This wheel gives a 4.4:1 step in a miniature reducer. It is driven by a 10-tooth pinion of module 0.3, shifted by +0.4, whose axis is 8.1 mm away and whose teeth run from 1.2 mm below the wheel's lower face to 1.55 above it. It must turn rigidly with the gear that carries it, whose end has ten teeth of the same form turned down to Ø3.1 and 1.75 mm long; stall torque is 0.27 N·m. A ceiling lies 1.9 mm above the lower face, another wheel turns 0.3 mm below it, and a Ø3.1 neck stands 8.55 mm from the axis. We need 3,000 a year.

A step of 4.4:1 on ten teeth means 44, shifted by -0.4 so that the centre distance stays at 8.1 mm. The tip circle is then Ø13.56 and passes the neighbouring neck by 0.2 mm.

The torque puts 0.27 / 0.0066 = 41 N on the teeth. A face of 1.5 mm keeps the root near 300 MPa, and leaves 0.4 mm to the ceiling. I make it of 16MnCr5, hobbed and case-hardened, since it runs against a hard pinion.

For the hub I broach a hole with the same ten teeth and no play on their flanks. It is 0.01 mm under the seat's Ø3.1, so the press holds the wheel in place while the teeth carry the torque. A plain round press fit only 1.5 mm long would have to do both by friction. The lower face has a countersink that leads the hole onto the seat.

CAD program (build123d, mm):

```python
"""Second wheel."""

import math
from typing import NamedTuple
from build123d import *

class Gear(NamedTuple):
    module: float
    teeth: int
    shift: float
    backlash: float

    @property
    def pitch_d(self):
        return self.module * self.teeth

    @property
    def tip_d(self):
        return self.pitch_d + 2 * self.module * (1 + self.shift)

    @property
    def root_d(self):
        return self.pitch_d - 2 * self.module * (1.25 - self.shift)


class Seat(NamedTuple):
    d: float  # of the pinion's turned-down teeth
    pilot_d: float  # of the wheel's hole, before it is broached
    lead: float

    @property
    def mouth_d(self):
        return self.pilot_d + 2 * self.lead


def gear_pair(module, pinion_teeth, wheel_teeth, backlash):
    return Gear(module, pinion_teeth, SHIFT, PINION_BACKLASH), Gear(module, wheel_teeth, -SHIFT, backlash - PINION_BACKLASH)


PRESSURE_ANGLE, SHIFT, PINION_BACKLASH = 20, 0.4, 0.008
FIRST_PINION, SECOND_WHEEL = gear_pair(0.3, 10, 44, 0.05)
SECOND_PINION, THIRD_WHEEL = gear_pair(0.3, 10, 47, 0.03)
SECOND_FACE = 1.5
SMALL_SEAT = Seat(3.1, 2.65, 0.35)
WHEEL_PRESS = 0.01
DOWN = (Align.CENTER, Align.CENTER, Align.MAX)


def polar(centre, radius, degrees):
    return centre[0] + radius * math.cos(math.radians(degrees)), centre[1] + radius * math.sin(math.radians(degrees))


def gear_outline(gear):
    """Involute teeth, the first one on +x."""
    def involute(angle):
        return math.tan(angle) - angle

    pressure = math.radians(PRESSURE_ANGLE)
    base, root, tip = gear.pitch_d / 2 * math.cos(pressure), gear.root_d / 2, gear.tip_d / 2
    thickness = gear.module * (math.pi / 2 + 2 * gear.shift * math.tan(pressure)) - gear.backlash
    start = max(base, root)
    radii = [start + (tip - start) * (k / 5) ** 1.5 for k in range(6)]
    flank = [(r, math.degrees(thickness / gear.pitch_d + involute(pressure) - involute(math.acos(min(base / r, 1))))) for r in radii]
    left, right = ([polar((0, 0), r, side * half) for r, half in flank] for side in (1, -1))
    with BuildSketch() as tooth:
        with BuildLine():
            Spline(*right)
            ThreePointArc(right[-1], (tip, 0), left[-1])
            Spline(*left)
            Polyline(left[0], (0, 0), right[0])
        make_face()
        Circle(root - gear.module, mode=Mode.SUBTRACT)
    with BuildSketch() as outline:
        Circle(root)
        with PolarLocations(0, gear.teeth):
            add(tooth.sketch)
    return outline.sketch


def topped_outline(gear, diameter):
    """Teeth that are turned down to a diameter."""
    with BuildSketch() as outline:
        add(gear_outline(gear))
        Circle(diameter / 2, mode=Mode.INTERSECT)
    return outline.sketch


def toothed_hole(pinion, seat):
    """The broached hole that grips a pinion's seat, with no play on the flanks."""
    with BuildSketch() as outline:
        add(topped_outline(pinion, seat.d - WHEEL_PRESS))
        Circle(seat.pilot_d / 2)
    return outline.sketch


def countersink(mouth_d, hole_d):
    """The 90 degree lead-in of a hole, from z = 0 downward."""
    with BuildPart() as sink:
        Cone(hole_d / 4, mouth_d / 2, mouth_d / 2 - hole_d / 4, align=DOWN)
    return sink.part


with BuildPart() as wheel:
    extrude(gear_outline(SECOND_WHEEL), SECOND_FACE)
    extrude(toothed_hole(SECOND_PINION, SMALL_SEAT), SECOND_FACE, mode=Mode.SUBTRACT)
    add(countersink(SMALL_SEAT.mouth_d, SMALL_SEAT.pilot_d), rotation=(180, 0, 0), mode=Mode.SUBTRACT)

result = wheel.part
```
